A bomb disposal robot swings its climbing tracks in pairs. This hub sits in the middle of an axle and passes torque from a worm wheel to two shafts, through a clutch that slips at 120 Nm. Positions are from the wheel's mid-plane.

- The wheel has a 30 mm bore and a 5 mm web, which lies between two recesses, each 66.4 mm across and 5.5 mm deep; the O-ring seals against the recess's wall. A friction disc, 66 mm across and 1 mm thick, lies on each side of the web.
- Behind one disc comes a pressure ring 4 mm thick. Its two opposite tabs, 7.8 mm wide, reach in to a radius of 11.8 mm and must turn with the hub.
- Then come a disc spring, 4.4 mm high under its 8 kN, and an M30 × 1.5 ring nut 7 mm thick.
- The shafts enter from both ends, butt at the mid-plane and have hexagons 19 mm across flats.
- On the other end sits an encoder ring with a 35 mm bore, 7 mm wide.
- An O-ring, 64 × 1.5 mm, keeps grease off the disc there.
- Between the flanges of the shafts' bushes there is 38.2 mm.
- 40 a year.

The hub is both shaft and fixed clutch plate, so I turn it in one piece from 7075. A 66 mm flange, 5 mm thick, backs one disc, with a groove in its rim for the O-ring. Next to it a 29.95 mm journal carries the wheel while the clutch slips, and the M30 thread ends the hub. A 35 mm spigot on the other side takes the encoder ring. The whole is 38 mm long.

One hexagon, broached right through, takes both shafts.

Two 8 mm slots take the pressure ring's tabs, so that both discs drive and no torque reaches the nut. I put the slots over the hexagon's flats, where 2 mm of wall is left; over its corners there would be only 0.5 mm.

The weakest section is the 28 mm thread relief. Less hexagon and slots it keeps about 266 mm², so the spring's 8 kN makes 30 MPa.

CAD program (CadQuery, mm):

```python
"""Clutch hub."""

from math import cos, radians
import cadquery as cq

FLIPPER_HEX = 19
CLUTCH_HALF, CLUTCH_D, CLUTCH_WEB, FRICTION_T = 19, 66, 2.5, 1
CLUTCH_FACE = CLUTCH_WEB + FRICTION_T
SCALE_FACE = -11.5
CLUTCH_SEAL, CLUTCH_GROOVE = (64, 1.5), (1, 3)  # an O-ring behind each lining, squeezed 20%; its groove, from the friction face
CLUTCH_THREAD, CLUTCH_SLOT, CLUTCH_SLOT_FLOOR = 30, 8, 11.5
LEAD_IN = 0.4


def make_clutch_hub():
    """Once the slip is set to 120 Nm, the slots under the nut are stopped with sealant."""
    face, d = CLUTCH_FACE, CLUTCH_THREAD
    rim, seal = CLUTCH_D / 2, CLUTCH_SEAL[0] / 2
    back = -face - 5
    groove_top, groove_bottom = [-face - depth for depth in CLUTCH_GROOVE]

    profile = [
        (0, -CLUTCH_HALF),
        (35 / 2 - LEAD_IN, -CLUTCH_HALF),
        (35 / 2, -CLUTCH_HALF + LEAD_IN),
        (35 / 2, SCALE_FACE),
        (42 / 2 - LEAD_IN, SCALE_FACE),
        (42 / 2, SCALE_FACE + LEAD_IN),
        (42 / 2, back),
        (rim - LEAD_IN, back),
        (rim, back + LEAD_IN),
        # the groove for the O-ring
        (rim, groove_bottom),
        (seal, groove_bottom),
        (seal, groove_top),
        (rim, groove_top),
        (rim, -face),
        ((d - 0.05) / 2, -face),
        ((d - 0.05) / 2, face + 3),
        ((d - 2) / 2, face + 3),
        ((d - 2) / 2, face + 6),
        # ends in M30 x 1.5
        (d / 2, face + 6),
        (d / 2, CLUTCH_HALF - LEAD_IN),
        (d / 2 - LEAD_IN, CLUTCH_HALF),
        (0, CLUTCH_HALF),
    ]
    hub = cq.Workplane("XZ").polyline(profile).close().revolve(360, (0, 0), (0, 1))

    # for the pressure ring's tabs
    slot = (
        cq.Workplane("XZ")
        .workplane(offset=CLUTCH_SLOT_FLOOR)
        .center(0, (face + 2 * CLUTCH_HALF) / 2)
        .slot2D(2 * CLUTCH_HALF - face + CLUTCH_SLOT, CLUTCH_SLOT, 90)
        .extrude(d - CLUTCH_SLOT_FLOOR)
    )
    hub = hub.cut(slot).cut(slot.mirror("XZ"))

    hexagon = (
        cq.Workplane("XY")
        .workplane(offset=-CLUTCH_HALF)
        .polygon(6, FLIPPER_HEX / cos(radians(30)))
        .extrude(2 * CLUTCH_HALF)
    )
    return hub.cut(hexagon)


result = make_clutch_hub()
```
